Water from two fire hoses must join into one pipe on a robot's deck: 20 L/s from each, at 8 bar.

Distances run rearward from the front face, on the pipe's axis:
- Front: welded to an elbow 110 mm outside and 96 bore, with a pilot 99.8 across and 2.5 long.
- Rear: two nipples, 86 outside and 72 bore, with pilots 75.8 across and 2.5 long. Their faces are centred at 453 mm, 54 to each side, and splay 14 degrees each.
- Supports: a 130 mm bore passes over the body to 200–220 mm; seats fit 110 mm outside at 47–63 mm, and 86 mm on each branch, 15–30 mm from its face.
- At 265 mm: M14 x 1.5 ports for spray heads, 40 degrees to each side of the top, and for a drain, 140 degrees from the top on the right.
- All neighbours are weldable aluminium, but for the spray heads, which are stainless steel, and the drain cock, which is brass.
- 100 a year.

A fork made from tube would need two mitred joints where the branches meet, just where pressure opens them. A sand casting forms barrel and branches in one, round a single forked core. A356 casts well and welds to the aluminium neighbours.

The wall is 7 mm, but 6.3 mm where the tail's shoulder is rounded and 6 mm under the flats round the ports. The barrel grows from 110 to 126 mm outside, which gives the branches room to join and still passes the support with 2 mm a side. At its 112 mm bore, 8 bar gives 0.8 × 56 / 7 = 6.4 MPa, at the shoulder 0.8 × 56 / 6.3 = 7.1 MPa, and under the flats 0.8 × 56 / 6 = 7.5 MPa. Water runs at 4.9 m/s in the branches and 5.5 m/s at the front.

The fork's outside is blended with 5 mm radii, and the tail is closed and rounded. A 2 mm bead rings the barrel near it.

Only the joints are machined. Three weld faces get sockets 3 mm deep, 100 and 76 mm across, which centre the pilots. The three ports are tapped straight into the wall. On the bare barrel no washer could seal: under a 19 mm hexagon the round falls away by 0.7 mm to each side. With a 24 mm cutter, a flat is therefore cut 1 mm deep round each port, which leaves 6 mm of thread, or four turns. The spray heads and the drain cock are each screwed down on a soft aluminium sealing washer, 14 x 18 x 1.5 mm, with grease on the thread so that stainless steel and brass don't seize in the aluminium.

The part in CadQuery (millimetres):

```python
"""Feed body.

x runs rearward on the pipe's axis, and the front face lies at x = 135; z points up, and +y to the robot's right.
"""

from math import cos, radians, sin
import cadquery as cq

PORT = 14
PORT_SEAT = (24, 1)  # the cutter's diameter, and the depth of the flat round each port, for a sealing washer
SIDES = (-1, 1)
WALL = 7
SEAM_X = 135
SEAM_D = 110
FEED_D = 126
FEED_LINE = [(SEAM_X, SEAM_D / 2), (200, SEAM_D / 2), (310, FEED_D / 2), (480, FEED_D / 2), (566, 17), (566, 0)]
FORK_X, FORK_ANGLE, BRANCH_L, PIPE_D, FORK_BLEND = 370, 14, 225, 86, 5
FEED_ROUNDS, FEED_BEAD = (40, 10), (464, 5, 2)  # the tail's shoulder and tip; place, radius and height of the bead round the barrel
WELD_STEP = 5
WELD_PILOT = 2.5
SPRINKLER_X, SPRINKLER_ANGLE, DRAIN_ANGLE = 400, 40, 140


def polar(r, angle):
    return r * cos(radians(angle)), r * sin(radians(angle))


def rod(plane, d, start, end):
    """A cylinder square to a plane."""
    return cq.Workplane(plane).workplane(offset=start).circle(d / 2).extrude(end - start)


PIPE_BORE = PIPE_D - 2 * WALL
BRANCHES = [cq.Plane(origin=(FORK_X, 0, 0), xDir=(0, 0, -1), normal=(*polar(1, s * FORK_ANGLE), 0)) for s in SIDES]
FEED_BORE = [(x, r - WALL) for x, r in FEED_LINE[:3]] + [(477, FEED_D / 2 - WALL), (550, 17), (556, 0)]
FEED_PORTS = [cq.Plane(origin=(SPRINKLER_X, 0, 0), xDir=(1, 0, 0), normal=(0, sin(radians(a)), cos(radians(a))))
              for a in (-SPRINKLER_ANGLE, SPRINKLER_ANGLE, DRAIN_ANGLE)]
FEED_FRONT = cq.Plane(origin=(SEAM_X, 0, 0), xDir=(0, 0, 1), normal=(-1, 0, 0))


def weld_socket(plane, d, at=0):
    return rod(plane, d - 2 * WELD_STEP, at, at - WELD_PILOT - 0.5)


def forked(line, branch_d, length=BRANCH_L, rounds=()):
    """A barrel along x that forks into the two inlets."""
    start = (line[0][0], 0)
    half = cq.Sketch().polygon([start, *line, start])
    for corner, radius in zip(line[-3:], rounds):
        half = half.reset().vertices(cq.selectors.NearestToPointSelector((*corner, 0))).fillet(radius)
    fork = cq.Workplane("XY").placeSketch(half.reset()).revolve(360, (0, 0, 0), (1, 0, 0))
    for branch in BRANCHES:
        fork = fork.union(rod(branch, branch_d, 62, length))
    return fork


def feed_outside(length):
    at, radius, high = FEED_BEAD
    bead = (
        cq.Workplane("XY")
        .moveTo(at, FEED_D / 2 + high - radius)
        .circle(radius)
        .revolve(360, (0, 0, 0), (1, 0, 0))
    )
    return forked(FEED_LINE, PIPE_D, length, FEED_ROUNDS).edges("%BSPLINE").fillet(FORK_BLEND).union(bead)


body = feed_outside(BRANCH_L).cut(forked(FEED_BORE, PIPE_BORE))
body = body.cut(weld_socket(FEED_FRONT, SEAM_D))
for branch in BRANCHES:
    body = body.cut(weld_socket(branch, PIPE_D, BRANCH_L))
for port in FEED_PORTS:
    body = body.cut(rod(port, PORT_SEAT[0], FEED_D / 2 + 1, FEED_D / 2 - PORT_SEAT[1]))  # from 1 mm above the round
    body = body.cut(rod(port, PORT, FEED_D / 2, FEED_D / 2 - WALL - 3))

result = body
```
